Operators in heat gloves lift the loose lid of a glue melter several times a shift, and they need something to hold. The lid is 1.5 mm steel sheet, weighs about 1.3 kg with its liner and gets hot from the 200 °C tank below. Two 6.6 mm holes, 85 mm apart, take M6 screws from underneath that reach 8.5 mm above the lid. At 120 lids a year, no special tooling is wanted.

A gloved hand, a warm lid and two screws from below call for a plain steel bow. It is bent from 14 mm round S235 bar, which needs only a standard bender and, unlike a moulded grip, doesn't soften with heat.

The legs stand 85 mm apart, on the lid's holes. That leaves 71 mm between them, enough for three gloved fingers. The bow is 42 mm high, with 28 mm free under the bar so that knuckles stay off the hot sheet. The bends have a radius of 16 mm on the bar's centre line, which keeps most of the top straight.

Each leg is tapped M6, 12 mm deep, so the 8.5 mm of screw doesn't reach the bottom. The thread leaves 4 mm of steel round it. The thin lid is clamped between screw head and leg, and nothing shows on top.

The part in OpenSCAD (millimetres):

```openscad
// Handle.

$fn = 96;

eps = 0.01;

span = 85;
height = 42;
d = 14;

HANDLE_BEND = 16;

hole_d = 6;
hole_depth = 12;

axis_z = height - d / 2;            // centre line of the grip
leg = axis_z - HANDLE_BEND;         // straight part of each leg
grip = span - 2 * HANDLE_BEND;      // straight part of the grip

module bend() {
    rotate([90, 0, 0])
        rotate_extrude(angle = 90)
            translate([HANDLE_BEND, 0])
                circle(d = d);
}

module side() {
    translate([span / 2, 0, 0])
        cylinder(d = d, h = leg + eps);
    translate([grip / 2, 0, leg])
        bend();
}

difference() {
    union() {
        side();
        mirror([1, 0, 0])
            side();
        translate([0, 0, axis_z])
            rotate([0, 90, 0])
                cylinder(d = d, h = grip + 2 * eps, center = true);
    }
    for (x = [-span / 2, span / 2])
        translate([x, 0, -eps])
            cylinder(d = hole_d, h = hole_depth + eps);
}
```
